A 124 kg counterweight runs up and down inside a turning robot column. Design the piece that guides it at each of its four corners.

- Speed 0.8 m/s, two shifts a day, dusty, no lubrication.
- Guide: a steel bar on each side wall, 20 mm wide and standing 15 mm off the wall. The walls are 154 mm from the weight's middle.
- The weight is 270 mm wide and 100 mm thick. Its flat top and bottom ends have M8 threads 105 mm from the middle, at 22 mm either side of the bar's centre line.
- A steel strip, 70 × 30 × 3 mm, lies under the screw heads.
- A hard stop of the column throws about 380 N sideways onto two of these pieces.
- It must be replaceable through a hatch.
- 240 a year.

Running dry on steel calls for a plastic that slides and keeps its size, so I choose acetal. The outline is flat, and at 240 a year a mould would not pay; it is cut by water jet from 20 mm plate and its screw holes are drilled. A laser won't do: acetal this thick melts and can catch fire under it, and gives off formaldehyde.

A notch straddles the guide bar. It is 21.6 mm wide, and its bottom stands 0.8 mm off the bar, so there is 0.8 mm of play on every face for straightness errors in the bars. The outer end stops 3 mm short of the wall.

In a hard stop each shoe takes 190 N on 20 × 20 mm, about 0.5 MPa. The body is 92 mm wide, inside the weight's 100 mm, and leaves 35 mm of plastic on each side of the notch. Two 9 mm holes match the threads, so a worn shoe comes off with two screws.

The model, in CadQuery:

```python
"""Weight shoe. Its origin is midway between the screws on the weight's end face, 105 mm from the weight's middle; y points to the wall."""

import cadquery as cq


def pair(half, middle=0.0):
    return (middle - half, middle + half)


CLEAR = {3: 3.4, 4: 4.5, 5: 5.5, 6: 6.6, 8: 9, 10: 11, 12: 13.5, 16: 17.5}
COLUMN_W = 320
SKIN_T = 6
INSIDE_Y = COLUMN_W / 2 - SKIN_T
WEIGHT_T = 100
GUIDE_W = 20
GUIDE_H = 15
SHOE_T = 20
SHOE_Y = 105
SHOE_PLAY = 0.8
SHOE_HOLES = pair(22)


def span(x0, x1, y0, y1, height):
    """A block between these edges, standing on z = 0."""
    return (
        cq.Workplane("XY")
        .center((x0 + x1) / 2, (y0 + y1) / 2)
        .rect(abs(x1 - x0), abs(y1 - y0))
        .extrude(height)
    )


SHOE_SPAN = (-16, INSIDE_Y - SHOE_Y - 3)

shoe = (
    span(*pair(WEIGHT_T / 2 - 4), *SHOE_SPAN, SHOE_T)
    .edges("|Z")
    .fillet(4)
    .cut(span(*pair(GUIDE_W / 2 + SHOE_PLAY), INSIDE_Y - GUIDE_H - SHOE_Y - SHOE_PLAY, INSIDE_Y, SHOE_T))
    .faces(">Z")
    .workplane(origin=(0, 0, 0))
    .pushPoints([(x, 0) for x in SHOE_HOLES])
    .hole(CLEAR[8])
)

result = shoe
```
